We need the plate that closes the underside of a small camera's stand and gives it weight, at least 30 g. Take the stand's screw axis as datum, with x toward the foot's tail.

The plate lies in a teardrop recess 2.5 mm deep: an arc of radius 20.7 mm about the datum and one of 15.7 mm about x = 22, joined by tangents. Its lower face must finish flush with the foot's rim, because an adhesive pad covers both. A hub 13.6 mm across, round the datum, bears on its upper face.

One countersunk ST2.9 screw, with a 90-degree head 5.5 mm across and 1.7 mm high, comes up from below and clamps the whole stand against this plate. Nothing may stand proud of the lower face. Aiming the camera bends the stem above, 12.5 mm across, with up to 0.2 N m. Dry rooms; 60,000 a year.

The weight settles the material. The recess holds about 4,500 mm³ of plate, which is 5 g in plastic and 35 g in steel. At 2.5 mm thick the plate fills the recess and ends flush with the rim.

I stamp it from galvanised strip, so only the cut edges are bare, which a dry room allows. The outline stays 0.6 mm clear of the recess all round, so a blanked edge never has to be forced into a moulding.

The screw's hole is 3.3 mm, wider than the strip is thick, so a punch can pierce it. The countersink is coined to 6.3 mm, more than the head's 5.5, because the head has a straight rim 0.4 mm high that must also sink below the face. That leaves 1 mm of full hole above the cone. The moment pulls on the screw with only some 30 N over the stem's radius, which the steel hardly notices.

CAD program (FreeCAD, mm):

```python
"""Foot plate. Takes the stem's screw, and gives the pad a flat face"""

import math
import FreeCAD as App
import Part
from FreeCAD import Vector

FOOT_R, TAIL_R, FOOT_L = 22.5, 17.5, 62
TAIL_X = FOOT_L - FOOT_R - TAIL_R
FOOT_RIM = 1.8
PLATE_T = 2.5
PLATE_PLAY = 0.6
PLATE_SINK = 6.3
STAND_CLEAR = 3.3


def foot_outline(inset=0.0):
    """A teardrop: two circles and their tangents."""
    big, small = FOOT_R - inset, TAIL_R - inset
    lean = math.asin((FOOT_R - TAIL_R) / TAIL_X)
    sin, cos = math.sin(lean), math.cos(lean)
    nose_top, nose_bottom = Vector(big * sin, big * cos, 0), Vector(big * sin, -big * cos, 0)
    tail_top, tail_bottom = Vector(TAIL_X + small * sin, small * cos, 0), Vector(TAIL_X + small * sin, -small * cos, 0)
    nose = Part.Arc(nose_top, Vector(-big, 0, 0), nose_bottom)
    tail = Part.Arc(tail_bottom, Vector(TAIL_X + small, 0, 0), tail_top)
    edges = [
        nose.toShape(),
        Part.LineSegment(nose_bottom, tail_bottom).toShape(),
        tail.toShape(),
        Part.LineSegment(tail_top, nose_top).toShape(),
    ]
    return Part.Face(Part.Wire(edges))


plate = foot_outline(FOOT_RIM + PLATE_PLAY).extrude(Vector(0, 0, PLATE_T))
plate = plate.cut(Part.makeCylinder(STAND_CLEAR / 2, PLATE_T + 2, Vector(0, 0, -1)))
plate = plate.cut(Part.makeCone(PLATE_SINK / 2, STAND_CLEAR / 2, (PLATE_SINK - STAND_CLEAR) / 2))

result = plate
Part.show(result)
```
